The load-bearing part of a robot arm's last link, from elbow to tool. Datum: elbow axis, z = 0 at the reducer's output face, which looks down; x along the link.

- Reducer output: 45 mm diameter, eight M3 threads on a 34 mm circle, wires through its middle. Its hollow input shaft, 18 mm in diameter, stands 1 mm out of the face and spins.
- Tool axis at x = 200: two 17 x 30 x 7 mm bearings on spacers, from z = -36 to 2.2, clamped from above by a ring with four M3 screws on a 38 mm circle.
- Motor bracket on top: M4 screws at x = 131.9 and 151.9, y = ±24.5.
- Circuit board inside, 90 x 50 mm: M3 standoffs at x = 31 and 113, y = ±21. Its leads go up at x = 121.
- Clip for the elbow's wires, inside: M3 standoff at x = 20, y = -21.
- Bottom cover at z = -40: M3 screws at x = 0, y = ±28; x = 128, y = ±26.7; x = 214.3, y = ±20.5.
- A plastic skin leaves 32.7 mm to each side at the elbow, 30.7 mm at the tool, and 2.5 mm above z = 0. Four M2.5 screws hold it from the sides, at x = 48.3 and 123.3, z = -2.
- Load: 1.5 kg at the tool, lifted at 5 m/s²; sag under 0.05 mm.
- 100 a year.

Light, stiff and hollow for a board: that makes a tray open below, milled from 6061 plate. It is 42 mm high, with 4 mm side walls and a 7 mm roof, and tapers from 65 to 61 mm in width.

The section has about 107,000 mm⁴. Payload and acceleration make 22 N, which bends it less than 0.01 mm over 200 mm, so the walls could not usefully be thicker.

At the elbow a 45 mm recess, 2 mm deep, centres the link on the reducer, and a 20 mm hole clears the spinning shaft and passes the wires. From x = 172 the tip stays solid round the tool bearings. Their 30 mm bore is 38 mm deep for a 38.2 mm stack, so the ring clamps the bearings and not the beam. Recess and bore are both cut from the top, which keeps the two axes parallel.

The standoffs screw into the roof from inside, and an 18 mm hole leads the wires up. Threaded bosses along the walls and two threads in the solid tip hold the bottom cover; M2.5 threads in the roof's edges hold the skin. Inside corners have 6.5 mm radii for a 12 mm cutter.

CAD program (FreeCAD, mm):

```python
"""Outer link beam. Here z = 0 is its underside, 40 below the reducer's output face."""

import math
import FreeCAD as App
import Part
from FreeCAD import Vector

DRIVE_PITCH = (82, 42)
RETAINER_BORE = 25
RETAINER_PCD = 38
LINK_L = 200
COVER_WALL, COVER_GAP, UNDER_T, BEAM_WALL, BEAM_ROOF, PILOT_H = 2.3, 0.2, 3, 4, 7, 2
ROOT_R, TIP_R, FOOT, TOP = 35, 33, 534, 582
SIDE_X, SIDE_Z = (48, 123), 575
POCKET_END, LEAD, UNDER = 172, (121, 18), (0, 128)
WRIST_BOARD_X = 72
OUT_D, OUT_PCD, OUT_N, SHAFT_D = 45, 34, 8, 18  # size 14, motor 50 x 8
OUTER_CLIP = (20, -21)
TOOL_LIP = 4
TOOL_BEARING = (17, 30, 7)
BELT_CENTRES = 54.1
TOOL_MOTOR_X = LINK_L - BELT_CENTRES
MOTOR_BRACKET_SCREWS = [(x, y) for x in (-14, 6) for y in (-24.5, 24.5)]
UP = Vector(0, 0, 1)
DOWN = Vector(0, 0, -1)
CLEAR = {2.5: 2.9, 3: 3.4, 4: 4.5, 5: 5.5, 6: 6.6, 8: 9, 10: 11}


def on(points, z):
    return [Vector(x, y, z) for x, y in points]


def circle_of(pcd, count, start=0, at=(0, 0)):
    return [(at[0] + pcd / 2 * math.cos(math.radians(start + 360 * k / count)), at[1] + pcd / 2 * math.sin(math.radians(start + 360 * k / count))) for k in range(count)]


def corners(pitch, at=(0, 0)):
    return [(at[0] + i * pitch[0] / 2, at[1] + j * pitch[1] / 2) for i in (-1, 1) for j in (-1, 1)]


def bore(places, d, depth, way=UP):
    """Holes that start at places on a face; way points out of the face."""
    return [Part.makeCylinder(d / 2, depth, place, way * -1) for place in places]


def lead_in(places, d, size=0.5):
    return [Part.makeCone(d / 2, d / 2 + size, size, place - UP * size) for place in places]


RETAINER_SCREWS = circle_of(RETAINER_PCD, 4, 0, (LINK_L, 0))
BEAM_INSET = COVER_WALL + COVER_GAP
SCREW_BOSS_R = 4.5


def half_width(x):
    return ROOT_R + (TIP_R - ROOT_R) * x / LINK_L


def link_plan(inset=0):
    """The link's outline, from a round end about x = 0 to its round tip."""
    r0, r1 = ROOT_R - inset, TIP_R - inset
    s = (ROOT_R - TIP_R) / LINK_L
    c = math.sqrt(1 - s * s)
    a, b = Vector(r0 * s, -r0 * c, 0), Vector(LINK_L + r1 * s, -r1 * c, 0)
    d, e = Vector(LINK_L + r1 * s, r1 * c, 0), Vector(r0 * s, r0 * c, 0)
    edges = [
        Part.LineSegment(a, b).toShape(),
        Part.Arc(b, Vector(LINK_L + r1, 0, 0), d).toShape(),
        Part.LineSegment(d, e).toShape(),
        Part.Arc(e, Vector(-r0, 0, 0), a).toShape(),
    ]
    return Part.Face(Part.Wire(edges))


def on_side(x, side, z, inset=0):
    """A place on the link's side, and the way out of it."""
    s = (ROOT_R - TIP_R) / LINK_L
    out = Vector(s, side * math.sqrt(1 - s * s), 0)
    return Vector(x, 0, z) + out * (half_width(x) - inset), out


def under_screws():
    points = [(x, side * (half_width(x) - BEAM_INSET - 4.5)) for x in UNDER for side in (-1, 1)]
    return points + circle_of(50, 1, 55, (LINK_L, 0)) + circle_of(50, 1, -55, (LINK_L, 0))


beam_foot = FOOT + UNDER_T
beam_top = TOP - 3
height = beam_top - beam_foot

# A tray that is open below; its root centres on the reducer's output.
beam = link_plan(BEAM_INSET).extrude(UP * height)

depth = height - BEAM_ROOF
pocket = link_plan(BEAM_INSET + BEAM_WALL).extrude(UP * depth)
pocket = pocket.cut(Part.makeBox(LINK_L, LINK_L, depth, Vector(POCKET_END, -LINK_L / 2, 0)))
for at in on(under_screws()[:4], 0):
    boss = Part.makeCylinder(SCREW_BOSS_R, depth, at)
    boss.rotate(at, UP, math.copysign(90, at.y))  # the seam lies in the wall
    pocket = pocket.cut(boss)
pocket = pocket.Solids[0]
upright = [e for e in pocket.Edges if e.BoundBox.ZLength > depth / 2]
pocket = pocket.makeFillet(6.5, upright)
beam = beam.cut(pocket)

root = on([(0, 0)], height)
holes = bore(root, OUT_D, PILOT_H)
holes += lead_in(root, OUT_D)
holes += bore(root, SHAFT_D + 2, BEAM_ROOF)
holes += bore(on(circle_of(OUT_PCD, OUT_N), height), CLEAR[3], BEAM_ROOF)
holes += bore(on([(LEAD[0], 0)], height), LEAD[1], BEAM_ROOF)
holes += bore(on(under_screws(), 0), 3, 8, DOWN)
for x in SIDE_X:
    for side in (-1, 1):
        place, out = on_side(x, side, SIDE_Z - beam_foot, BEAM_INSET)
        holes += bore([place], 2.5, 7, out)

tip = on([(LINK_L, 0)], height)
holes += bore(tip, TOOL_BEARING[1], height - TOOL_LIP)
holes += lead_in(tip, TOOL_BEARING[1])
holes += bore(tip, RETAINER_BORE, height)
holes += bore(on(RETAINER_SCREWS, height), 3, 9)
holes += bore(on([(TOOL_MOTOR_X + x, y) for x, y in MOTOR_BRACKET_SCREWS], height), 4, 10)
holes += bore(on(corners(DRIVE_PITCH, (WRIST_BOARD_X, 0)) + [OUTER_CLIP], height), 3, BEAM_ROOF)
for hole in holes:
    beam = beam.cut(hole)

result = beam.removeSplitter()
Part.show(result)
```
